Inside a hand-pumped reed instrument, a wall must fill a 361 x 224 mm opening between 10 mm rails, separate the rear pump from the front air store, and carry the leather bellows on both faces. From its centre, 3 x 25 mm screws arrive through the top and bottom rails 125 mm to either side and through each side rail at mid-height; air goes forward under a 120 mm wide leather flap, clamped from 40 to 28 mm above centre and free down to 2 mm below, whose guard takes two 3 x 16 mm screws 34 mm up and 40 mm to either side. A 25 mm coil spring pushes on the rear face with 30 N, 31 mm below centre, while four screw eyes with 5.6 mm threads enter the front face 49 mm below centre at -115, -102, 115 and 128 mm across, each pair pulled by 10 N; 600 a year are needed for indoor use.

Plywood suits a wide panel that must stay flat through damp and dry seasons. It is routed to 360.4 x 223.4 mm, which leaves 0.3 mm of play on every side for sliding it into the rails. The 12 mm thickness leaves about 5 mm of wood on each side of the 2.1 mm pilots in its edges. Those pilots are 17 mm deep, and the screws reach about 15 mm.

Four 16 mm holes pass the air, 13 mm above centre. They total 804 mm² and leave 7 mm of seat between the clamp and the holes, and again between the holes and the flap's free edge.

A round recess, 26 mm across and 3 mm deep, keeps the coil spring in place. The guard and eye pilots are blind, 7 and 6.5 mm deep, so no air leaks through them. Varnish covers the faces except where leather or wood is glued.

CAD program (FreeCAD, mm):

```python
"""Partition."""

import FreeCAD as App
import Part
from FreeCAD import Vector
from math import atan2, cos, degrees, radians, sin, sqrt, tan

CASE_W, CASE_H, RAIL_T = 381, 244, 10
PARTITION_T, PARTITION_PLAY = 12, 0.3
PARTITION_W, PARTITION_H = [size - 2 * (RAIL_T + PARTITION_PLAY) for size in (CASE_W, CASE_H)]
CASE_SCREW_X = 125
EDGE_PILOT_DEPTH = 17
PILOT_D = 2.1
EYE_BORE = 3
EYE_Z = 5.4
EYE_PILOT = 1
EYE_PILOT_DEPTH = 6.5
TILT = 2.5  # a shut board stands further out at its free edge
HINGE_Z = 213
HINGE_GAP = 14.7
FLAP_FIXED = 12
GUARD_PILOT_DEPTH = 7
VALVE_D, VALVE_HOLES = 16, [(x, -27) for x in (-39, -13, 13, 39)]
GUARD_SCREWS = [(x, -FLAP_FIXED / 2) for x in (-40, 40)]
TRANSFER_Y = 40
COIL_Y = -60
SEAT_D, SEAT_DEPTH = 26, 3
V_WIRE = 2.2
V_COIL_R = 5.5
V_TURNS = 16
V_PITCH = 2.3
V_X = 115
V_COIL_Y = -40
V_FOOT_Y = -140
EYES_X = (6, 19)
SEAT_Y = CASE_H / 2 - HINGE_Z - COIL_Y  # the pump spring's seat on the partition


def gap(y):
    """The room between partition and shut board, at y from the hinge line."""
    return HINGE_GAP - 2 * y * tan(radians(TILT / 2))


TOP_HOLES = [(x, 0) for x in (-CASE_SCREW_X, CASE_SCREW_X)]
V_FOOT_Z = EYE_Z + (EYE_BORE - V_WIRE) / 2  # the foot pulls on the crown of its eyes
V_REACH, V_HALF = V_COIL_Y - V_FOOT_Y, gap(V_FOOT_Y) / 2 - V_FOOT_Z
V_LEG = sqrt(V_REACH**2 + V_HALF**2 - V_COIL_R**2)
V_SPREAD = degrees(atan2(V_HALF, V_REACH) + atan2(V_COIL_R, V_LEG))  # half the angle between the legs
V_WRAP = 360 * V_TURNS + 180 + 2 * V_SPREAD  # the legs cross, so that the swelling reservoir winds the coil tighter
V_WIDTH = V_PITCH * V_WRAP / 360
EYE_Y = HINGE_Z - CASE_H / 2 + V_FOOT_Y / cos(radians(TILT / 2)) + V_FOOT_Z * sin(radians(TILT / 2))
PARTITION_EYES = [(spring_x + V_WIDTH / 2 - x, EYE_Y) for spring_x in (-V_X, V_X) for x in EYES_X]

partition = Part.makeBox(
    PARTITION_W, PARTITION_H, PARTITION_T, Vector(-PARTITION_W / 2, -PARTITION_H / 2, 0)
)
down = Vector(0, 0, -1)
holes = [Part.makeCylinder(SEAT_D / 2, SEAT_DEPTH, Vector(0, SEAT_Y, 0))]
for x, y in VALVE_HOLES:
    holes.append(Part.makeCylinder(VALVE_D / 2, PARTITION_T, Vector(x, TRANSFER_Y + y, PARTITION_T), down))
for x, y in GUARD_SCREWS:
    holes.append(Part.makeCylinder(PILOT_D / 2, GUARD_PILOT_DEPTH, Vector(x, TRANSFER_Y + y, PARTITION_T), down))
for x, y in PARTITION_EYES:
    holes.append(Part.makeCylinder(EYE_PILOT / 2, EYE_PILOT_DEPTH, Vector(x, y, PARTITION_T), down))
for way in (1, -1):
    for x, z in TOP_HOLES:
        start = Vector(x, way * PARTITION_H / 2, PARTITION_T / 2 + z)
        holes.append(Part.makeCylinder(PILOT_D / 2, EDGE_PILOT_DEPTH, start, Vector(0, -way, 0)))
    start = Vector(way * PARTITION_W / 2, 0, PARTITION_T / 2)
    holes.append(Part.makeCylinder(PILOT_D / 2, EDGE_PILOT_DEPTH, start, Vector(-way, 0, 0)))

result = partition.cut(holes)
Part.show(result)
```
